This rail carries one side of the deck in a demonstration car, at waist height. Datum: where its axis meets the front face of the rear strut; distances run forward.

- The strut leans back 30 degrees from the vertical. An M5 screw comes through it along the rail's axis and stands 11.4 mm past its face.
- A vertical post's flat rear face is at 270 mm. It has a 6 mm T-slot down its middle, and must hold the rail's front end.
- Deck cross members, 20 mm high, meet the inner face at 14 and 147 mm, flush at top and bottom.
- A pillar, 20 mm square, stands on top at 147 mm.
- On the outer face a small plate has two M5 screws, 42 mm apart, and must slide along.

Reckon with 130 N down at 147 mm. Twenty a year, for indoor use.

Something is fixed to all four faces here, and one of those things has to slide. That calls for slots, so the rail is 20 x 20 mm T-slot profile in 6063-T6, 270 mm long on its axis, sawn and anodised.

Supported at its ends, it carries 130 x 147 x 123 / 270 = 8.7 N m under the pillar. At a section modulus of about 720 mm³ that is 12 MPa.

The front end is square, and a corner connector in the rail's bottom slot and the post's slot holds it. The rear end is mitred 30 degrees to lie flat on the strut, which makes the top edge 11.5 mm longer than the bottom one. A square end would touch the strut along one edge, and its screw would pull the joint crooked.

The profile's core is 4.2 mm, the tapping size for M5, so it is tapped directly from the mitred end. The thread is 16 mm deep on the axis, and the screw uses 11.4 mm of it.

The part in OpenSCAD (millimetres):

```openscad
// Waist rail: z runs forward from the datum, and x points up.

$fn = 96;

BAR = 20;
BAR_CORNER = 1.5;
SLOT = 6;
LIP = 1.6;
CHAMBER = 11;  // width under the lips
CHAMBER_WALL = 3.4;  // depth at which the webs begin
SLOT_DEPTH = 6.1;
CORE = 4.2;
HALF = BAR / 2;
WAIST_RAIL = 270;
STRUT_LEAN = 30;
CORE_THREAD = 16;
eps = 0.01;

// One T-slot, open toward +x.
module slot_outline() {
    floor_half = CHAMBER / 2 - (SLOT_DEPTH - CHAMBER_WALL);
    side = [
        [HALF + eps, SLOT / 2],
        [HALF - LIP, SLOT / 2],
        [HALF - LIP, CHAMBER / 2],
        [HALF - CHAMBER_WALL, CHAMBER / 2],
        [HALF - SLOT_DEPTH, floor_half]
    ];
    polygon(concat(
        [for (p = side) [p[0], -p[1]]],
        [for (i = [len(side) - 1 : -1 : 0]) side[i]]
    ));
}

module bar_profile() {
    difference() {
        offset(r = BAR_CORNER)
            square(BAR - 2 * BAR_CORNER, center = true);
        for (a = [0 : 90 : 270])
            rotate(a) slot_outline();
        circle(d = CORE);
    }
}

// A bar along z from 0 to length; foot is the mitre of its lower end.
module t_slot_bar(length, foot) {
    difference() {
        translate([0, 0, -HALF])
            linear_extrude(height = length + HALF)
                bar_profile();
        rotate([0, -foot, 0])
            translate([-BAR, -BAR, -2 * BAR])
                cube(2 * BAR);
    }
}

length = WAIST_RAIL;
foot = -STRUT_LEAN;

difference() {
    t_slot_bar(length, foot);
    translate([0, 0, -HALF])
        cylinder(d = 5, h = CORE_THREAD + HALF);
}
```
